Seven pivots on a palletizing robot share one pin, so we need 2,100 a year. Each pin stands out from a link or housing and carries a bearing.

Heights are from the link's machined face. The link has a 45 mm H7 bore, 13 mm deep, with an M16 thread in its floor. On the pin go a spacer (50 mm bore, 60 outside, 12 wide) and then inner rings of 50 mm bore, 40 mm in total; rings and spacer must be held tight against the link. A cap closes the pivot, with a free space 70 mm across up to a height of 60 mm. The worst pivot, on the balancer, puts 20 kN across the pin, 32 mm above the face, swinging slowly with every cycle. Dealers must be able to pull the pin in the field, where only its outer end can be reached.

The load bends the joint at the link's face with 20 kN × 32 mm = 640 N m. I let one M16 screw through the pin's centre clamp everything: the pin's 60 mm head presses rings and spacer onto the link. For a ring of 50 × 60 mm the joint stays closed from about 50 kN of clamping; I tighten to 80 kN.

The screw's head then bears on only 198 mm² round its 18 mm hole, about 400 MPa, which would crush mild steel. Hence tempered 42CrMo4, turned from bar. The head sinks into a 26 mm counterbore, and the pin ends at 58 mm, clear of the cap.

A 12 mm spigot centres the pin in the link. The 50 mm seat begins 1 mm above the face, so the pin never touches bottom before the spacer is tight. Spigot and seat are ground in one holding to keep them in line. Two M6 threads, 38 mm apart in the head, take a puller.

CAD program (build123d, mm):

```python
"""Stub pin."""

from collections import namedtuple
from build123d import *

Holes = namedtuple("Holes", "places d depth thread sink pitch", defaults=(0, 0, 0))


def up(z, x=0, y=0):
    return Location((x, y, z))


def pair(place, apart):
    return [place * Pos(i * apart / 2, 0) for i in (-1, 1)]


def tapped(places, size, thread, depth=0):
    return Holes(places, size, depth or thread + 3 * PITCH[size], thread)


RING_FIT = 0.01
CLOSE_FIT = 0.02
LEAD = 1
PITCH = {3: 0.5, 4: 0.7, 5: 0.8, 6: 1, 8: 1.25, 10: 1.5, 12: 1.75, 16: 2, 18: 1, 20: 2.5, 25: 1.5, 32: 1.5, 36: 2, 40: 1.5}  # M18, and all from M25, are fine
PIVOT_BEARING = BEARING_D, BEARING_OUT, BEARING_W = 50, 80, 40
COLLAR_D = 60
SPACER_W = 12
STUB_D = 45
STUB_LENGTH = 12
STUB_HEAD = 6
STUB_GRIP = 41
STUB_TOP = SPACER_W + BEARING_W
STUB_PIN = [(9, -STUB_LENGTH, 0.5), ((STUB_D - CLOSE_FIT) / 2, -STUB_LENGTH, LEAD), ((STUB_D - CLOSE_FIT) / 2, 1, 0), ((BEARING_D + RING_FIT) / 2, 1, LEAD),
            ((BEARING_D + RING_FIT) / 2, STUB_TOP, 0), (COLLAR_D / 2, STUB_TOP, 0.5), (COLLAR_D / 2, STUB_TOP + STUB_HEAD, LEAD),
            (13, STUB_TOP + STUB_HEAD, 0.5), (13, STUB_GRIP, 0), (9, STUB_GRIP, 0)]
STUB_PIN_HOLES = [tapped(pair(up(STUB_TOP + STUB_HEAD), 38), 6, 12)]  # for a puller


def chamfered(profile):
    """The points of a turned profile, with its chamfers."""
    points = []
    for k, (radius, height, size) in enumerate(profile):
        corner = Vector(radius, height)
        ways = [(Vector(*other[:2]) - corner).normalized() for other in (profile[k - 1], profile[(k + 1) % len(profile)])]
        points += [corner + way * size for way in ways] if size else [corner]
    return [(point.X, point.Y) for point in points]


def section(profile):
    """The sketch of a turned profile, to be revolved about z."""
    with BuildSketch(Plane.XZ) as sketch:
        Polygon(*chamfered(profile), align=None)
    return sketch.sketch


def turned(*points, arc=360):
    with BuildPart() as body:
        revolve(section([(*point, 0) for point in points]), Axis.Z, arc)
    return body.part


def hole_cutters(patterns):
    """Drilled holes with their points; threads at the major diameter."""
    cutters = []
    for holes in patterns:
        radius = holes.d / 2
        drill = radius - (holes.pitch or PITCH[holes.d]) / 2 if holes.thread else radius
        points = [(0, -holes.depth - 0.6 * drill), (drill, -holes.depth)]
        points += [(drill, -holes.thread), (radius, -holes.thread)] if holes.thread else []
        points += [(radius, radius - holes.sink / 2), (holes.sink / 2 + 1, 1)] if holes.sink else [(radius, 1)]
        cutter = turned(*points, (0, 1))
        cutters += [place * cutter for place in holes.places]
    return cutters


profile = STUB_PIN
holes = STUB_PIN_HOLES

with BuildPart() as piece:
    revolve(section(profile), Axis.Z)
    if holes:
        add(hole_cutters(holes), mode=Mode.SUBTRACT)

result = piece.part
```
